This part joins a toy robot's arm to its shoulder. The arm spreads through 48° about one axis and twists ±45° about another at right angles. A child sets both by hand.

Distances are from the spread axis, along the twist axis.
- Shoulder: a pin of 4.15 mm; a slot 5 mm wide and 124° long in a ball of 13 mm radius, whose ends stop the spread.
- Arm: a hollow of 14.3 mm radius round the ball; a 9.5 mm bore, with its bearing rib at 19.3 to 22.1 mm; behind it two opposite stops, each 20° wide.
- O-rings of 1.5 mm cord, squeezed to 1.25: 6 mm bore on the spread axis, 7 mm in the arm's rib.
- Loads: 90 N pull along the twist axis; 30 N push parallel to the spread axis, up to 57 mm out and 48 mm off the twist axis.
- 400,000 a year.

Acetal slides well against ABS and is strong enough for a small joint; moulding makes the whole piece at once.

A web 4.6 mm thick swings in the slot. It spans 76°, which leaves 48° of the slot's 124°. Its 14.1 mm radius brings it out past the ball and clears the arm's hollow by 0.2 mm.

The journal is 9.25 mm across, with a 7 mm groove for its ring. Two lugs behind the rib hold the arm on: 90 N over 29 mm² of root is 3 MPa. They span 70° each, so they meet the stops at ±45°. A 6 mm step centres the other ring.

The sideways push is the hard case. Where web meets journal, 30 x 44 / 32.5 gives about 40 MPa, plus up to 30 of shear at the twist stop. That comes close to the yield near 65; I would test this first.

The journal is cored to even its wall. A flat on the hub keeps the gate mark off the shoulder.

The model, in build123d:

```python
"""Arm plug. About the spread axis, its journal along +x."""

import math
from build123d import *

PLAY = 0.1
TWIST_RING = 7
SPREAD_RING = 6
RING_CORD, GLAND, JOURNAL_PLAY = 1.5, 1.25, 0.25  # a cord is squeezed to the gland's depth, by 17%
RING_AT = 6
JOURNAL_L = 10.8
LUG_T = 2.6
LUG_H = 2.2
LUG_ANGLE = 35
PLUG_R, PLUG_T, PLUG_SECTOR, SPREAD_PIN, GATE_FLAT = 14.1, 4.6, 38, 4.15, 3.9
X, Y, Z = Vector(1, 0, 0), Vector(0, 1, 0), Vector(0, 0, 1)
REAR = (X, Z, Y)
LEFT = (Y, Z, -X)


def spot(frame, u, v, w):
    return frame[0] * u + frame[1] * v + frame[2] * w


def polar(r, degrees, about=(0, 0)):
    return about[0] + r * math.cos(math.radians(degrees)), about[1] + r * math.sin(math.radians(degrees))


def oblong(u0, u1, v0, v1, r=0):
    return [(u0, v0, r), (u1, v0, r), (u1, v1, r), (u0, v1, r)]


def outline(corners, frame, w=0, grow=0):
    """A closed wire through corners (u, v, radius), offset outward by grow."""
    points = [Vector(*c[:2]) for c in corners]
    hand = math.copysign(1, sum(a.cross(b).Z for a, b in zip(points, points[1:] + points[:1])))
    bends = []
    for k, (p, corner) in enumerate(zip(points, corners)):
        come, go = p - points[k - 1], points[(k + 1) % len(points)] - p
        a, b = come.normalized(), go.normalized()
        half_turn = math.atan2(a.cross(b).Z, a.dot(b)) * hand / 2
        out = (a + b).cross(Z).normalized() * hand
        p += out * (grow / math.cos(half_turn))
        r = min(corner[2], 0.48 * min(come.length, go.length) / abs(math.tan(half_turn))) if corner[2:] and corner[2] else 0
        r = r and max(r + grow * math.copysign(1, half_turn), 0.2)
        reach, sag = r * abs(math.tan(half_turn)), math.copysign(r / math.cos(half_turn) - r, half_turn)
        bends.append([spot(frame, q.X, q.Y, w) for q in ([p - a * reach, p - out * sag, p + b * reach] if r else [p])])
    edges = []
    for bend, following in zip(bends, bends[1:] + bends[:1]):
        edges += [Edge.make_three_point_arc(*bend)] if len(bend) > 1 else []
        edges.append(Edge.make_line(bend[-1], following[0]))
    return Wire(edges)


def prism(corners, frame, w0, w1, grow=0, draft=0):
    """An outline drawn from depth w0 to w1; with draft it narrows on the way."""
    start = outline(corners, frame, w0, grow)
    if not draft:
        return Solid.extrude(Face(start), frame[2] * (w1 - w0))
    return Solid.make_loft([start, outline(corners, frame, w1, grow - abs(w1 - w0) * math.tan(math.radians(draft)))], ruled=True)


def peg(frame, at, d, w0, w1, draft=0):
    """A round pin or hole, d across at depth w0; with draft it narrows toward w1."""
    plane, length = Plane(spot(frame, *at, w0), x_dir=frame[0] * 0.6 + frame[1] * 0.8, z_dir=frame[2] * (w1 - w0)), abs(w1 - w0)
    return Solid.make_cone(d / 2, d / 2 - length * math.tan(math.radians(draft)), length, plane) if draft else Solid.make_cylinder(d / 2, length, plane)


def layer(frame, w0, w1):
    return prism(oblong(-300, 300, -300, 300), frame, w0, w1)


def spun(corners, axis, radial, grow=0):
    """An outline of corners (along the axis, radius, corner radius) turned about that axis."""
    return Solid.revolve(Face(outline(corners, (axis, radial, axis.cross(radial)), 0, grow)), 360, Axis((0, 0, 0), axis))


def journal_radius(ring):
    return ring / 2 + GLAND - JOURNAL_PLAY / 2


def grooved(ring, at):
    """The corners of an O-ring's groove in a journal's profile."""
    r, half = journal_radius(ring), RING_CORD / 2 + 0.15
    return [(at - half - 0.05, r), (at - half, ring / 2), (at + half, ring / 2), (at + half + 0.05, r)]


def sector(frame, first, last):
    """All that lies between two angles about the frame's first direction, counted from its second."""
    return prism([(0, 0), polar(60, first), polar(60, last)], (frame[1], frame[2], frame[0]), -90, 90)


def journal(frame, start, ring):
    """A cored journal along the frame's first direction, from the face at start, with its ring groove and its two lugs."""
    r, core, radial = journal_radius(ring), ring / 2 - 2.3, frame[1] * 0.6 - frame[2] * 0.8
    shaft = spun([(-0.9, 0), (-0.9, r), *grooved(ring, RING_AT), (JOURNAL_L + 0.1, r), (JOURNAL_L + 0.2, core + 0.1), (0.4, core), (0.4, 0)], frame[0], radial)
    flange = spun([(JOURNAL_L - LUG_T, r - 1), (JOURNAL_L - LUG_T + 0.07, r + LUG_H), (JOURNAL_L - 0.07, r + LUG_H), (JOURNAL_L, r - 1)], frame[0], radial)
    return shaft.fuse(*(flange & sector(frame, at - LUG_ANGLE, at + LUG_ANGLE) for at in (0, 180))).translate(frame[0] * start)


def along(way, frame):
    """The frame with its first direction turned to way, for features on a joint's axis."""
    return way, way.cross(Y) if way.X > 0 else -way.cross(Y), frame[2]


fan = [(0, 0), polar(20, -PLUG_SECTOR), polar(20, PLUG_SECTOR)]
with BuildPart() as part:
    add(prism(fan, REAR, -PLUG_T / 2, PLUG_T / 2) & Solid.make_sphere(PLUG_R, Plane((0, 0, 0), x_dir=-X, z_dir=Y)))
    add(peg(REAR, (0, 0), 8.8, -PLUG_T / 2, PLUG_T / 2) - layer(LEFT, GATE_FLAT, 9))  # a flat keeps the gate's vestige off the shoulder
    add(peg(REAR, (0, 0), SPREAD_RING, 0, PLUG_T / 2 + 1))  # centres the friction ring
    add(journal(along(X, REAR), PLUG_R, TWIST_RING))
    add(peg(REAR, (0, 0), SPREAD_PIN + 2 * PLAY, -5, 5), mode=Mode.SUBTRACT)

result = part.part
```
